This is the top plate of a cart's rocking front axle, a box beam that pivots at its middle. Two upright webs, with outer faces 100 mm apart, run under it. At 750 mm each side of the middle stands a round kingpin boss, 140 mm across, where a wheel pushes up with as much as 27 kN. Six spring plungers, 63.5 mm across, slide vertically through the plate on its centre line, at 245, 325 and 405 mm each side, and need guiding. Where the outermost plunger passes, the beam's flanges are about 138 mm apart, centre to centre. At full tilt the plate also lands on a fixed bar about 600 mm out. Sixty a year, for dusty indoor use.

The wheels lift the ends while the pivot holds the middle down, so this plate is in compression, and the plunger holes take the most from it. I use 8 mm S355, 120 mm wide, which leaves 10 mm outside each web for a fillet weld.

The outermost hole is the worst, because the beam is shallower there. The moment is 27 kN x 0.345 m = 9.3 kN m. Over 138 mm that is 67 kN on the 448 mm² left beside the hole, or 150 MPa even if the webs carried nothing.

Laser cutting makes the outline and all the holes in one setting, so the plungers' guides come in line with each other. They are 64 mm, a loose greased fit, with 16 mm of plate between neighbours. The plate is 1410 mm long, and each end is cut to an arc with 0.2 mm of gap round the boss.

CAD program (build123d, mm):

```python
"""Rocker top flange."""

from build123d import *

SIDES = (1, -1)  # right, left
BASE = (Align.CENTER, Align.CENTER, Align.MIN)
FIT_UP = 0.2  # gap where a cut edge meets a turned piece
FRONT_TRACK = 1500
KINGPIN_X = FRONT_TRACK / 2
ROCKER_W = 120
FLANGE_T = 8
FLANGE_X = 705
SPRING_X = 325
SPRING_ROW = (-80, 0, 80)
SPRING_SPOTS = [(s * (SPRING_X + x), 0) for s in SIDES for x in SPRING_ROW]
PLUNGER_GUIDE = 64
BOSS = [(140, 91)]


def boss(d, z0, z1, spots=((0, 0),), mode=Mode.ADD):
    """Adds upright round bosses to the piece being built."""
    with Locations(*[(x, y, z0) for x, y in spots]):
        Cylinder(d / 2, z1 - z0, align=BASE, mode=mode)


def holes(d, z0, z1, spots=((0, 0),)):
    boss(d, z0, z1, spots, Mode.SUBTRACT)


with BuildPart() as flange:
    with BuildSketch():
        Rectangle(2 * FLANGE_X, ROCKER_W)
    extrude(amount=FLANGE_T)
    holes(BOSS[0][0] + 2 * FIT_UP, 0, FLANGE_T, [(s * KINGPIN_X, 0) for s in SIDES])
    holes(PLUNGER_GUIDE, 0, FLANGE_T, SPRING_SPOTS)

result = flange.part
```
